A beach cleaner's rotor throws sand and litter upward at 2.6 m/s, in reach of the public. Design its cover, 60 a year.

Datum: the rotor's axis, with distances to the rear and up.
- The combs sweep a radius of 124 mm.
- Steel end plates stand 942 mm apart.
- At each end are three M6 threads, 13 mm inside the plate. Their mounting face slopes up to the rear at 55° and passes 136 mm from the axis, in front. Measured up the slope from the point nearest the axis, the threads lie at −50, −16 and +18 mm.
- A 25 mm cross rod lies 140 mm behind and 144 mm above the axis.
- A belt starts behind and below that rod. What the combs throw must land on it.

Salt, abrasion and frequent removal are normal.

The cover is scoured by wet salty sand, where paint alone will not last, so it is 2 mm stainless 304. At 60 a year it is laser cut, rolled once and folded twice, without a press tool.

It is 941 mm wide and drops between the end plates. The front is flat where the screws hold it, then rolls over the combs at an inside radius of 80 mm. A sharp fold there would leave a pocket for weed.

Behind the top it folds down by 27° and then runs level again. This tail comes within about 4 mm of the comb tips and turns thrown pieces down toward the belt. It stays below the cross rod, with 20 mm to spare.

Each end has three 6.6 mm holes for the M6 screws. The full 941 mm width runs to the rear edge, 0.5 mm from each end plate. Nothing there needs a narrower tail, and one cut back by 20.5 mm at both ends would leave a slot 21 mm wide and 135 mm long beside each end plate, where sand and small litter could fly out and a finger could reach in.

CAD program (CadQuery, mm):

```python
"""Guard."""

from math import atan2, cos, degrees, radians, sin, tan
import cadquery as cq

SIDES = (-1, 1)
CLEAR = {3: 3.4, 4: 4.5, 5: 5.5, 6: 6.6, 8: 9, 10: 11, 12: 13.5}  # ISO 273
END_X = 471
GUARD, GUARD_R, GUARD_T, GUARD_SCREWS, GUARD_SCREW_X = ((-132, 130), (-51, 246), (35, 246), (82, 222), (145, 222)), 80, 2, (18, 52, 86), 458


def step(point, angle, along, off=0):
    """The point that lies along and beside a line of that slope."""
    c, s = cos(radians(angle)), sin(radians(angle))
    return point[0] + along * c - off * s, point[1] + along * s + off * c


def fold(points, t, half, rolled=None):
    """Sheet metal behind a section (y, z) that runs from x = -half to half; its outside is to the left of its run.
    Bends have an inside radius of t; rolled is the radius of the first, where that is rolled."""
    slopes = [degrees(atan2(b[1] - a[1], b[0] - a[0])) for a, b in zip(points, points[1:])]
    radii = [rolled or t] + [t] * (len(points) - 3)
    ends = [(points[0], slopes[0], 0)]
    for point, a, b, r in zip(points[1:], slopes, slopes[1:], radii):
        back = (r + t * (b < a)) * tan(radians(abs(b - a)) / 2)
        ends += [(point, a, -back), (point, b, back)]
    ends.append((points[-1], slopes[-1], 0))

    outside = [step(*end) for end in ends]
    inside = [step(*end, -t) for end in reversed(ends)]
    section = cq.Workplane("YZ").moveTo(*outside[0])
    for side in (outside, inside):
        if side is inside:
            section = section.lineTo(*side[0])
        for flat, bend in zip(side[1:-1:2], side[2:-1:2]):
            section = section.lineTo(*flat).tangentArcPoint(bend, relative=False)
        section = section.lineTo(*side[-1])
    return section.close().extrude(half, both=True)


def slanted(point, angle):
    """A plane whose x runs across, whose y climbs at that angle and whose z looks up from the slope."""
    return cq.Plane(origin=(0, *point), xDir=(1, 0, 0), normal=(0, -sin(radians(angle)), cos(radians(angle))))


GUARD_SLOPE = degrees(atan2(GUARD[1][1] - GUARD[0][1], GUARD[1][0] - GUARD[0][0]))
GUARD_HOLES = [(s * GUARD_SCREW_X, k) for s in SIDES for k in GUARD_SCREWS]


def make_guard():
    """x runs across from the middle, y to the rear and z up; the rotor's axis is at y = 20, z = 107.
    The tail ends just ahead of the cross rod and below it, and turns what the combs throw onto the belt."""
    guard = fold(GUARD, GUARD_T, END_X - 0.5, GUARD_R)
    holes = (
        cq.Workplane(slanted(GUARD[0], GUARD_SLOPE))
        .pushPoints(GUARD_HOLES)
        .circle(CLEAR[6] / 2)
        .extrude(-GUARD_T)
    )
    return guard.cut(holes)


result = make_guard()
```
